Two fixed studs guide the depth nuts of a spokeshave. Take the mouth of the cast iron boss as zero, with "out" toward the nut.

- Boss: No. 12-28 thread (5.49 × 0.907 mm) 11.5 mm deep, in a 4.6 mm hole drilled 13 mm deep, with a 118° drill point below that.
- Both studs must end up at the same height without measuring.
- Nut: same thread, 16.5 mm long. Its inner face travels between 2.3 and 11.3 mm out.
- The stud must not turn with the nut, and can only be driven from its outer end.
- A 100 N knock may strike the nut sideways, 24.3 mm out.
- Unheated sheds.
- 40,000 a year, two in each tool.

The knock decides the steel. At the boss it bends the thread's root, about 4.3 mm across, to 2,430 / 7.7 = 316 MPa. Soft low-carbon steel would yield, so the stud is 23MnB4, hardened to class 8.8 with 640 MPa yield.

A 4 mm dog point, 4 mm long, passes the thread and seats on the hole's floor. Its cone matches the drill's, and this sets both studs to one height. About 9 mm of thread grips the iron, and thread locker keeps the stud still when the nut turns.

At 40 mm long, the stud stands 26.2 mm out of the boss. With the nut fully back, only its last 1.6 mm runs past the stud's end.

A 2 mm hex socket, 2.5 mm deep, takes the driving key and leaves about 1 mm of wall at the thread's root. Point and socket are formed on wire and the thread is rolled. Phosphate and oil hold off rust.

CAD program (CadQuery, mm):

```python
"""Stud, with the tip of its dog point at z = 0 and its outer end up. The boss's mouth, the brief's zero, lies at z = 13.8."""

import math
import cadquery as cq

STUD_D = 5.49
POINT = 0.7
STUD_L = 40
DOG_D, DOG_TIP_D, DOG_L = 4, 2, 4  # a dog point seats the stud on the hole's floor
SOCKET_AF, SOCKET_DEPTH = 2, 2.5  # for the hex key that drives it home
FLOOR_SLOPE = math.tan(math.radians(90 - 118 / 2))  # of the drill's point


def stud_outline(r):
    """Half the outline of a stud of that radius, from its dog point up."""
    dog, tip, end = DOG_D / 2, DOG_TIP_D / 2, STUD_D / 2 - POINT
    return [(0, 0), (tip, 0), (dog, (dog - tip) * FLOOR_SLOPE), (dog, DOG_L), (r, DOG_L + r - dog), (r, STUD_L - r + end), (end, STUD_L), (0, STUD_L)]


socket = (
    cq.Workplane("XY", origin=(0, 0, STUD_L))
    .polygon(6, SOCKET_AF / math.cos(math.pi / 6))
    .extrude(-SOCKET_DEPTH)
)

stud = (
    cq.Workplane("XZ")
    .polyline(stud_outline(STUD_D / 2))
    .close()
    .revolve(360, (0, 0, 0), (0, 1, 0))
    .cut(socket)
)

result = stud
```
